A return spring stands on the nose of an air cylinder, round its moving rod. It needs a seat that keeps it central. Heights are from the nose's end face.

- The nose is 22 mm across; the rod is 8 mm and moves 39 mm at every shot.
- The spring is 21 mm outside and 17 mm inside, of 2 mm wire, and its lower end must stand at 2 mm.
- It presses with 71 to 94 N.
- A nut on the rod comes down to 7 mm at the end of the stroke.
- Spray reaches the place, and nobody will grease it.
- 100 a year.

The rod may brush the seat at every shot, wet and without grease. Acetal slides well on steel and doesn't corrode, and it turns quickly from rod.

The flange is 22 mm across, like the nose, and 2 mm thick, which puts the spring at its height. Under the spring's 2 mm wide ring, 94 N is about 0.8 MPa, so the plastic won't creep noticeably.

A 16 mm collar stands up inside the spring with 0.5 mm of room all round, and keeps it off the rod. Its top is at 5 mm, so the rod's nut stops 2 mm short of it. A 0.5 mm chamfer lets the spring drop over.

The bore is 8.4 mm: 0.2 mm clear of the rod on each side, because the seat centres the spring and must not act as a bearing.

The part in FreeCAD (millimetres):

```python
"""Spring seat."""

import FreeCAD as App
import Part
from FreeCAD import Vector

SEAT_D, SEAT_T, SEAT_PILOT, SEAT_H, SEAT_BORE = 22, 2, 16, 5, 8.4


def half_section(points):
    """The outline (radius, z) of a round piece."""
    corners = [Vector(r, 0, z) for r, z in points]
    return Part.Face(Part.makePolygon(corners + corners[:1]))


SEAT_OUTSIDE = [(SEAT_D / 2, 0), (SEAT_D / 2, SEAT_T), (SEAT_PILOT / 2, SEAT_T), (SEAT_PILOT / 2, SEAT_H - 0.5), (SEAT_PILOT / 2 - 0.5, SEAT_H)]

section = half_section([(SEAT_BORE / 2, 0), *SEAT_OUTSIDE, (SEAT_BORE / 2, SEAT_H)])
spring_seat = section.revolve(Vector(0, 0, 0), Vector(0, 0, 1), 360)

result = spring_seat
Part.show(result)
```
